- One sheet of the outer ring that closes the magnetic path round twelve stator teeth.
- Datum: motor axis, first tooth on +X, teeth every 30°.
- Teeth: shoulders 39.51 mm from the axis. Beyond them each has a dovetail, 3.6 mm wide at the neck and 4.8 at the tip, which ends at 41.3 mm. The stacked ring slides on along the axis and may be warmed to 130 °C.
- Frame: aluminium, bore 90 mm, shrunk on; runs near 88 °C.
- A 6 mm round key in the frame reaches in to 43.5 mm from the axis, at 90°, and must stop the stack turning under 7.16 N m.
- Flux alternates at 250 Hz at rated speed. Stack height 42 mm.
- 2.4 million a year.

Flux at 250 Hz heats solid steel, and eddy loss grows with the square of sheet thickness. M270-35A at 0.35 mm loses about half as much that way as 0.5 mm sheet would, and 120 sheets make the 42 mm. Millions a year mean a stamping die.

The outside is 90.1 mm, 0.1 over the frame's bore, so the frame still grips at 88 °C. Inside, twelve flats stand 39.5 mm from the axis. They press on the teeth's shoulders by 0.01 mm, which closes the air gap there. At 130 °C the ring clears them by about 0.04 mm and slides on.

The dovetail slots have 0.04 mm of play, so they locate the teeth without fighting the flats. The key's notch is 6.06 mm wide with its floor at 43.3 mm, 0.2 clear of the key's tip. About 2 mm of steel remains between it and the dovetail slot.

The part in CadQuery (millimetres):

```python
"""Yoke lamination."""

from math import cos, radians, sin, tan
import cadquery as cq

FRAME_BORE = 90
KEY_W = 6
STATOR_SHEET = 0.35
TEETH = 12
YOKE_R = 39.5
DOVETAIL_NECK, DOVETAIL_W, DOVETAIL_H, DOVETAIL_PLAY = 3.6, 4.8, 1.8, 0.04  # the dovetails slide, and only clock the teeth
SHRINK = 0.1  # the frame grips the yoke up to 117 C, and runs near 88 C at the rating
NOTCH_PLAY = 0.06
NOTCH_FLOOR = 43.3
TOOTH_ANGLES = [k * 360 / TEETH for k in range(TEETH)]


def polar(radius, angle):
    return radius * cos(radians(angle)), radius * sin(radians(angle))


def turned(x, y, angle):
    """The point (x, y), turned about the origin."""
    c, s = polar(1, angle)
    return x * c - y * s, x * s + y * c


def lean(depth, angle):
    return depth * tan(radians(angle))


def mirrored(corners):
    return [(u, -v) for u, v in corners[::-1]]


def dovetail(shoulder, play=0.0):
    """Corners of the dovetail at the end of a tooth that lies along +X, with its shoulders at that radius."""
    half = [(YOKE_R + DOVETAIL_H + play, DOVETAIL_W / 2 + play), (shoulder, DOVETAIL_NECK / 2 + play)]
    return mirrored(half) + half


def round_the_stator(corners):
    return [turned(u, v, angle) for angle in TOOTH_ANGLES for u, v in corners]


def yoke_window():
    """Corners of the yoke's opening: a flat and a dovetail for each tooth."""
    return round_the_stator(dovetail(YOKE_R, DOVETAIL_PLAY) + [(YOKE_R, lean(YOKE_R, 180 / TEETH))])


def key_notch(floor=NOTCH_FLOOR, radius=0.25):
    """The notch at the top of the stator, which runs along its key."""
    half, outside = (KEY_W + NOTCH_PLAY) / 2, FRAME_BORE / 2 + 0.5
    return (
        cq.Workplane("XY")
        .polyline([(-half, floor), (half, floor), (half, outside), (-half, outside)])
        .close()
        .extrude(STATOR_SHEET)
        .edges("|Z")
        .edges("<Y")
        .fillet(radius)
    )


sheet = (
    cq.Workplane("XY")
    .circle((FRAME_BORE + SHRINK) / 2)
    .polyline(yoke_window())
    .close()
    .extrude(STATOR_SHEET)
    .cut(key_notch())
)

result = sheet
```
